Please design the holder in which a sprung gas nozzle floats under a 3 mm plate. Datum is the plate's underside on the nozzle's axis; the plate's opening is 32.5 mm across. Three M4 screws come down through the plate on a 45 mm circle at 30°, 150° and 270°, with 7 mm nuts below.

The spring, 21 mm outside, bears up on the nozzle 6 mm above datum and needs 9.5 mm of length at rest; it may lean a little. The nozzle's 15.5 mm hub ends 0.5 mm above datum and must land after 4 mm of travel. Its 9 mm neck goes on down. A centring piece on the stem, made to suit your seat, is drawn up by 1.8 N. Pressed down 1.8 mm, the nozzle must be free 2.5 mm sideways. Room: 60 mm across, 7 mm down. Cleanroom, 4,000 a year.

Both the spring's length and the hub's stop put a floor 3.5 mm below the plate, so one pocket serves both. It tapers from 25 mm at the mouth to 22.5 mm at the floor: the 21 mm spring is located at its foot and can lean above.

The hole in the floor is 14 mm, which gives the 9 mm neck its 2.5 mm all round and still catches the 15.5 mm hub. Under a 0.5 mm land it opens as a 110 degree cone, 2 mm deep. The angle follows from the float: after 1.8 mm the centring piece is clear by 1.8 x tan 55° = 2.6 mm. A 90 degree seat would give only 1.8 mm.

The flange is 57 mm across and 4 mm thick, so the nuts sit wholly on it. Only a 27 mm boss goes down to 6 mm, leaving a flat ring round the seat.

It is turned from 303 stainless and polished, with the screw holes drilled in a jig.

The model, in CadQuery:

```python
"""Nozzle frame."""

import math
import cadquery as cq

EDGE = 0.3  # break of machined edges
FRAME_D, FRAME_T, FRAME_CIRCLE = 57, 4, 45
FRAME_HOLE, BOSS_D, FRAME_H, POCKET_L, POCKET_MOUTH, POCKET_FLOOR = 4.5, 27, 6, 3.5, 25, 22.5
SEAT_D, SEAT_LAND, SEAT_ANGLE = 14, 0.5, 110  # leaves the neck 2.5 mm of float all round
SEAT_L = FRAME_H - POCKET_L - SEAT_LAND
CONE_D = SEAT_D + 2 * SEAT_L * math.tan(math.radians(SEAT_ANGLE / 2))


def toward(start, length, angle):
    return (start[0] + length * math.cos(math.radians(angle)), start[1] + length * math.sin(math.radians(angle)))


FRAME_HOLES = [toward((0, 0), FRAME_CIRCLE / 2, angle) for angle in (30, 150, 270)]

PROFILE = [
    (FRAME_D / 2 - EDGE, 0),
    (FRAME_D / 2, -EDGE),
    (FRAME_D / 2, -FRAME_T + EDGE),
    (FRAME_D / 2 - EDGE, -FRAME_T),
    (BOSS_D / 2, -FRAME_T),
    (BOSS_D / 2, -FRAME_H),
    (CONE_D / 2, -FRAME_H),
    (SEAT_D / 2, -FRAME_H + SEAT_L),
    (SEAT_D / 2, -POCKET_L),
    (POCKET_FLOOR / 2, -POCKET_L),
    (POCKET_MOUTH / 2, 0),  # the spring may lean in it
]

frame = (
    cq.Workplane("XZ")
    .polyline(PROFILE)
    .close()
    .revolve(360, (0, 0), (0, 1))
    .copyWorkplane(cq.Workplane("XY"))
    .pushPoints(FRAME_HOLES)
    .hole(FRAME_HOLE)
)

result = frame
```
